Water leaves a pool robot's pump upward through a tube. This part keeps fingers off the impeller below, and comes out by hand when hair has to be cleared.

Measured from the pump's axis, and in height from the underside of the outlet hood (0):
- The hood presses down at 0, over the rim only.
- The shell below has a round recess 69.6 mm across and 1.2 mm deep, with a notch 9.2 mm wide that reaches 38.8 mm from the axis. Inside it is a 65.6 mm hole.
- The flow tube starts at -6 mm; its bore is 64.7 mm.
- The impeller's blades begin at -60 mm.
- Flow: 10 m³/h upward.
- A 12 mm test finger must not pass.
- Chlorinated water. 60,000 a year.

Two neighbours could centre this grille, and they will not agree exactly. I let the tube do it: a skirt reaches 6 mm into the bore with about 0.3 mm of clearance and a tapered foot to find its way. The flange, 68.4 mm across and 1.2 mm thick, floats by 0.6 mm in the recess, and an 8 mm key stops it turning. The hood holds it down, so it needs no screws.

Twelve vanes and two rings leave openings that pass a 10 mm ball at most, which stops the test finger. They are 1.8 mm thick and 6 mm deep, stiff along the flow yet thin across it: about 20 of the 28 cm² stay open, so the water passes at 1.4 m/s.

Moulded PP stands the chlorine. All ribs thin downward from the top face, where the mould parts, so no slides are needed.

The model, in FreeCAD:

```python
"""Outlet guard, drawn round the pump's axis. The underside of the hood, 0 in the brief, is at z = 274 here."""

import math
import FreeCAD as App
import Part
from FreeCAD import Vector

DRAFT = 0.6
SLOPE = math.tan(math.radians(DRAFT))
HOOD_SEAT = 274
GUARD_D = 64.4
GUARD_FLANGE = (68.4, 1.2)
GUARD_FOOT = 262
GUARD_KEY = (8, 4)


def rounded(x0, x1, y0, y1, z):
    return Part.makePolygon([Vector(x0, y0, z), Vector(x1, y0, z), Vector(x1, y1, z), Vector(x0, y1, z), Vector(x0, y0, z)])


def tub(x0, x1, y0, y1, z0, z1, draft=DRAFT):
    """A block that has these sizes at z0 and narrows by its draft on the way to z1."""
    e = abs(z1 - z0) * math.tan(math.radians(draft))
    return Part.makeLoft([rounded(x0, x1, y0, y1, z0), rounded(x0 + e, x1 - e, y0 + e, y1 - e, z1)], True, True)


def guard_flange():
    """The outlet guard's flange and the key that clocks it."""
    (d, thick), (wide, long) = GUARD_FLANGE, GUARD_KEY
    rim = d / 2
    disc = Part.makeCylinder(d / 2, thick, Vector(0, 0, HOOD_SEAT - thick))
    key = Part.makeBox(wide, long + 2, thick, Vector(-wide / 2, rim - 2, HOOD_SEAT - thick))
    return disc.fuse(key).removeSplitter()


def make_outlet_guard():
    """It lifts out once the hood is off, and the impeller then comes up the flow tube."""
    r, top, foot = GUARD_D / 2, HOOD_SEAT, HOOD_SEAT - 6
    lean = (top - GUARD_FOOT) * 2 * SLOPE

    skirt = Part.makeCone(r - lean, r, top - GUARD_FOOT - 2, Vector(0, 0, GUARD_FOOT + 2))
    lead_in = Part.makeCone(r - 1.1, r - lean, 2, Vector(0, 0, GUARD_FOOT))  # its skirt leads into the tube
    guard = guard_flange().fuse(skirt.fuse(lead_in)).removeSplitter()

    long = top - GUARD_FOOT + 2
    bore = Part.makeCone(r - 2, r - 2 - long * math.tan(math.radians(2 * DRAFT)), long, Vector(0, 0, GUARD_FOOT - 1))
    guard = guard.cut(bore)

    # twelve vanes and two rings
    vane = tub(8, r - 1.4, -0.9, 0.9, top, foot, 2)
    vanes = [vane.rotated(Vector(0, 0, 0), Vector(0, 0, 1), 30 * i) for i in range(12)]
    guard = guard.multiFuse(vanes).removeSplitter()
    rings = [coring(ring - 0.9, ring + 0.9, top, foot, 2) for ring in (8.3, 19)]
    guard = guard.multiFuse(rings).removeSplitter()
    cross = [tub(-8.3, 8.3, -0.9, 0.9, top, foot, 2), tub(-0.9, 0.9, -8.3, 8.3, top, foot, 2)]
    return guard.multiFuse(cross).removeSplitter()


def coring(inner, outer, z0, z1, draft=DRAFT):
    """A ring between these radii at z0 that thins by its draft on the way down to z1."""
    e = (z0 - z1) * math.tan(math.radians(draft))
    base = Vector(0, 0, z1)
    return Part.makeCone(outer - e, outer, z0 - z1, base).cut(Part.makeCone(inner + e, inner, z0 - z1, base))


result = make_outlet_guard()
Part.show(result)
```
